Behind a buoy's front cover, a mast and a shorter post stand side by side and carry the electronics between them. This part is the crossbar under both.

Measure from its midpoint. The two uprights are 38.1 mm square aluminium tubes, standing at 90 mm to each side. The bar ends against two rails of the same tube, at the same height. Their facing sides are 643 mm apart along the bar's centre line and stand at 60° to it, closing toward the outside.

Uprights and equipment together weigh 9 kg, centred 300 mm above the bar's top. Trailer jolts of 2 g act in any direction, so fore-and-aft the bar is twisted as well as bent. The air is damp and there is condensation. We build 200 buoys a year, with one bar in each.

Twist decides the section. A 2 g jolt gives 9 × 2 × 9.81 = 177 N, acting about 320 mm above the bar's axis: 56 N m, or 28 N m toward each end. In a closed 38.1 mm square tube with a 3.18 mm wall that is 28,000 / (2 × 1219 × 3.18) = 3.6 MPa of shear. An open channel of the same size and wall would see about 75 MPa, too much for 6063 softened beside a weld.

So the bar is square 6063-T6 tube, the same stock as its neighbours, and the uprights stand on a face of their own width.

The ends are sawn 30° off square to meet the rails, 643 mm apart on the centre line, with the longer side toward the buoy's middle. The uprights are welded on, so they need no holes. The only hole is a 5 mm drain through top and bottom, 25 mm off the middle, as the rails close both ends.

CAD program (OpenSCAD, mm):

```openscad
// Front bearer.

$fn = 96;

TUBE = 38.1;
TUBE_WALL = 3.18;
INNER_R = 590;
DRAIN_X = 25;
DRAIN_D = 5;
MAST_Y = -585;
MITRE = 30;

// Length of a tube at y between two faces that lie at reach from the centre and 60 degrees to it.
function span(reach, y) = 2 * (reach + y / 2) / sin(60);

module tube_profile() {
    bore = TUBE - 2 * TUBE_WALL;
    difference() {
        offset(r = TUBE_WALL) square(bore, center = true);
        square(bore, center = true);
    }
}

module tube(length, mitre) {
    lean = TUBE * tan(mitre);
    intersection() {
        rotate([90, 0, 90])
            linear_extrude(height = length + 2 * TUBE, center = true)
                tube_profile();
        linear_extrude(height = 2 * TUBE, center = true)
            polygon([
                [length / 2 - lean, -TUBE],
                [length / 2 + lean, TUBE],
                [-length / 2 - lean, TUBE],
                [-length / 2 + lean, -TUBE]
            ]);
    }
}

difference() {
    tube(span(INNER_R - TUBE / 2, MAST_Y), MITRE);
    translate([DRAIN_X, 0, 0])
        cylinder(d = DRAIN_D, h = 2 * TUBE, center = true);
}
```
